Between its wheels, a crawler's rubber track belt needs something to slide on. Each robot has 16 of these places, so 320 pieces a year.

The piece goes on the outer face of a vertical track plate and reaches out inside the belt's loop. The belt is 60 wide, centred 32 from that face. Its teeth run 0.5 above the plate's edge, 15.7 apart and 3.2 wide at their tips. A row of guide lugs, 12 wide, hangs 6 below the tips on the belt's centreline and must not touch. A foam block lies 10 below the plate's edge and can back the piece. Behind some of the pieces it has a slot for a spacer, 18 wide, with edges rounded to 2. Rollers leave 95 mm along the belt.

The belt passes at 0.25 m/s in either direction, wet and gritty. If the robot stands on a ridge, one piece may take 450 N.

HDPE slides well when wet, does not swell and is cheap to replace, so I saw blocks from plate and mill the rest.

The block is 60 × 46 × 10. Its top lies level with the plate's edge, so the belt normally runs on its wheels and touches only when it is pushed in. The 10 mm thickness lets the foam carry the back: 450 N over 38 × 46, where a spacer notches the foam, is 0.26 MPa. On top at least three teeth share the load, about 270 mm² or 1.7 MPa.

A groove 16 wide and 6.5 deep gives the lugs 2 at each side and 1 below, or 0.5 when the belt is pressed in. Both ends have 3 mm ramps, because the belt runs both ways and a square edge would catch its teeth. Two 3.3 mm pilot holes in the face against the plate take tapping screws.

CAD program (build123d, mm):

```python
"""Slide shoe."""

from collections import namedtuple
from functools import cache
from build123d import *

PLATE_GAP = 64
GUIDE_H = 6
SHOE_L, SHOE_W, SHOE_T, SHOE_GROOVE, SHOE_RAMP, SHOE_SCREW_X = 60, 46, 10, 16, 3, 24
Y = Vector(0, 1, 0)
SIDES = (-1, 1)
HANGING = (Align.CENTER, Align.CENTER, Align.MAX)


def on(point, z, x=None):
    return Location(Plane(point, x_dir=x, z_dir=z))


def outline(points, plane=Plane.XY):
    """A closed polygon. A third number at a corner is its chamfer, or its radius if negative."""
    with BuildSketch() as sketch:
        with BuildLine():
            Polyline(*[p[:2] for p in points], close=True)
        make_face()
        for p in points:
            if len(p) > 2:
                corner = sketch.vertices().sort_by_distance((p[0], p[1], 0))[0]
                chamfer(corner, p[2]) if p[2] > 0 else fillet(corner, -p[2])
    face = sketch.face()
    return plane * (face if face.normal_at().Z > 0 else -face)


def half_section(points):
    """The section of a round piece, as (radius, z)."""
    return outline(points, Plane.XZ)


class Drilling(namedtuple("Drilling", "at along d depth through pitch sink reamed", defaults=(True, 0, 0, False))):
    """A hole from its mouth inward; a thread is drawn at its major diameter."""

    @property
    def core(self):
        return round(self.d - self.pitch, 1) if self.pitch else round(self.d - 0.2 * self.reamed, 2)

    @property
    def drilled(self):
        return self.depth + (0 if self.through else 2.5 * self.pitch)


def plain(at, along, d, depth, through=True, reamed=False):
    return Drilling(tuple(at), tuple(along), d, depth, through, reamed=reamed)


@cache
def hole_shape(kind):
    lead, point = 1 if kind.through else 0, 0 if kind.through else 0.3 * kind.core
    mouth = [(kind.sink / 2, lead), (kind.sink / 2, 0), (kind.d / 2, (kind.d - kind.sink) / 2)] if kind.sink else [(kind.d / 2, lead)]
    core = [(kind.core / 2, -kind.depth), (kind.core / 2, -kind.drilled)] if kind.drilled > kind.depth else []
    section = [(0, lead), *mouth, (kind.d / 2, -kind.depth - lead), *core, (0, -kind.drilled - lead - point)]
    return Solid.revolve(half_section(list(dict.fromkeys(section))), 360, Axis.Z)


def drill(holes):
    """Cuts the holes from the piece that is being built."""
    add([on(h.at, -Vector(h.along)) * hole_shape(h._replace(at=None, along=None)) for h in holes], mode=Mode.SUBTRACT)


SHOE_HOLES = [plain((end * SHOE_SCREW_X, 0, SHOE_T / 2), Y, 3.3, 13, through=False) for end in SIDES]


@cache
def make_slide_shoe():
    """Carries the belt's teeth between the wheels, and keeps its lugs 4 clear of the foam; y runs outward from the track plate, and z from the foam toward the belt, with the plate's edge at 10"""
    with BuildPart() as shoe:
        Box(SHOE_L, SHOE_W, SHOE_T, align=(Align.CENTER, Align.MIN, Align.MIN))
        chamfer(shoe.edges().filter_by(Axis.Y).group_by(Axis.Z)[-1], SHOE_RAMP)
        with Locations((0, PLATE_GAP / 2, SHOE_T)):
            Box(SHOE_L, SHOE_GROOVE, GUIDE_H + 0.5, align=HANGING, mode=Mode.SUBTRACT)
        drill(SHOE_HOLES)
    return shoe.part


result = make_slide_shoe()
```
